This piece closes the rear of an oil-filled gearbox in a robot's elbow and carries the rear ends of its shafts. From the hollow spindle's axis (sideways, up), it holds a 60 × 80 × 8 mm lip seal at (0, 0), a 35 × 11 mm bearing at (0, −81.75) loaded with 1.9 kN, and a 26 × 8 mm bearing at (0, −126.75), both flush with the housing's face and backed by spring washers 1.7 and 1.4 mm high; two 6 mm dowels stand out of the housing at (46.5, −135) and (−79, 0). The opening is 146 mm across round the spindle and 80 mm wide below it, narrowing from −150 to 24 mm at its bottom at −186, oil must be drained and its level checked from outside, a 6 mm setting pin is drawn out at (−27, −47) after closing, and 1,500 are made a year.

The deepest seat needs 11 + 1.7 mm, so 15 mm plate leaves a 2.3 mm floor behind it. Only the washer pushes on that floor. Radially, 1.9 kN on 35 × 11 mm is 5 MPa, which 6061-T6 carries easily.

Laser cutting gives the outline. The bearing seats, seal seat, dowel hole and dowel slot are then machined in one holding, because their positions to each other set the gear centres. One dowel enters a round hole. The other enters a slot 6 mm wide and 8 mm long that points at the first, so the 184 mm between them may vary without jamming.

Ten M5 screws sit in counterbores 6 mm deep round the rim. An M10 plug at the bottom drains the oil. A second one shows the level, and its hole lies over the setting pin, so one opening does both jobs.

The model, in CadQuery:

```python
"""Gearbox plate. The origin lies 250 mm below the spindle's axis, with x sideways and y up; the face at z = 15 lies on the housing."""

from math import atan2, cos, degrees, radians, sin
import cadquery as cq

ELBOW_RISE = 250
BREAK = 0.5  # chamfer of turned edges and seat mouths
CLEARANCE = {5: 5.5}
COUNTERBORE = {5: 9.5}


def polar(r, angle):
    return r * cos(radians(angle)), r * sin(radians(angle))


def pitch_radius(module, teeth):
    return module * teeth / 2


LOCATING_DOWEL = (6, 24)
LOCATING_DEPTH = LOCATING_DOWEL[1] / 2 + 0.5
PIPE_LAND = (60, 110, 126)  # a seal's land: diameter, from, to
PIPE_SEAL = (PIPE_LAND[0], 80, 8)
PLATE_THICK = 15
HEAD_HALF, HEAD_SIDE, COLUMN_HALF = 85, 36, 53
SPINDLE_TEETH = (1.5, 92)
LAST_TEETH = (1.5, 17)
WHEEL_TEETH = (1, 72)
FIRST_TEETH = (1, 18)
LAST_Z = ELBOW_RISE - pitch_radius(*SPINDLE_TEETH) - pitch_radius(*LAST_TEETH)
FIRST_Z = LAST_Z - pitch_radius(*WHEEL_TEETH) - pitch_radius(*FIRST_TEETH)
PLATE_HALF = [
    (28, 59),
    (COLUMN_HALF, 78),
    (COLUMN_HALF, 182),
    (HEAD_HALF, ELBOW_RISE - HEAD_SIDE),
    (HEAD_HALF, ELBOW_RISE + HEAD_SIDE),
    (HEAD_SIDE, ELBOW_RISE + HEAD_HALF),
]
GEARBOX_CORNER = 10
GEARBOX_SCREWS = [(s * y, z) for s in (1, -1) for y, z in ((32, 75), (46.5, 156), (77, 218), (77, 282), (32, 327))]
PLATE_SINK = 6
SPRING_RADIUS, SETTING_ANGLE = 54, 240  # of the take-up gear's springs and setting pin
GEARBOX_DOWELS = [(46.5, 115), (-79, ELBOW_RISE)]  # the plate has a hole for the first, and for the second a slot that points at it
DOWEL_SLOT = (8, LOCATING_DOWEL[0])
DOWEL_SLOT_TURN = degrees(atan2(GEARBOX_DOWELS[1][1] - GEARBOX_DOWELS[0][1], GEARBOX_DOWELS[1][0] - GEARBOX_DOWELS[0][0]))
PLUG_X, PLUG_Y = polar(SPRING_RADIUS, SETTING_ANGLE)
GEARBOX_PLUGS = [(0, 72), (PLUG_X, ELBOW_RISE + PLUG_Y)]  # drain and oil level
SHAFT_BEARING = (10, 26, 8)
LAST_BEARING = (15, 35, 11)  # beside the last pinion: 1.9 kN at the torque limit, half its static rating
WAVE_WASHER, LAST_WAVE_WASHER = (21.4, 25.6, 0.3, 1.4), (29, 34.6, 0.4, 1.7)  # each preloads the bearings of a gear shaft: bore, outside, sheet, fitted height

bottom = cq.Workplane("XY")
top = cq.Workplane("XY", origin=(0, 0, PLATE_THICK))

plate = (
    cq.Workplane("XY")
    .polyline([*PLATE_HALF, *[(-y, z) for y, z in reversed(PLATE_HALF)]])
    .close()
    .extrude(PLATE_THICK)
    .edges("|Z")
    .fillet(GEARBOX_CORNER)
)

# bearing and seal seats
plate = (
    plate.copyWorkplane(top)
    .pushPoints([(0, FIRST_Z)])
    .circle(SHAFT_BEARING[1] / 2)
    .cutBlind(-(SHAFT_BEARING[2] + WAVE_WASHER[3]))
    .pushPoints([(0, LAST_Z)])
    .circle(LAST_BEARING[1] / 2)
    .cutBlind(-(LAST_BEARING[2] + LAST_WAVE_WASHER[3]))
    .pushPoints([(0, ELBOW_RISE)])
    .circle(PIPE_SEAL[1] / 2)
    .cutBlind(-(PLATE_THICK - 2))
    .faces(">Z")
    .edges("%CIRCLE")
    .filter(lambda e: e.radius() > GEARBOX_CORNER + 1)
    .chamfer(BREAK)
)

# dowels, plugs and the spindle's opening
plate = (
    plate.copyWorkplane(top)
    .pushPoints([GEARBOX_DOWELS[1]])
    .slot2D(*DOWEL_SLOT, DOWEL_SLOT_TURN)
    .cutBlind(-LOCATING_DEPTH)
    .pushPoints([GEARBOX_DOWELS[0]])
    .hole(LOCATING_DOWEL[0])
    .pushPoints(GEARBOX_PLUGS)
    .hole(10)
    .pushPoints([(0, ELBOW_RISE)])
    .hole(74)
)

# screws, sunk from below
plate = (
    plate.copyWorkplane(bottom)
    .pushPoints(GEARBOX_SCREWS)
    .circle(COUNTERBORE[5] / 2)
    .cutBlind(PLATE_SINK)
    .pushPoints(GEARBOX_SCREWS)
    .circle(CLEARANCE[5] / 2)
    .cutBlind(PLATE_THICK + 1)
)

result = plate
```
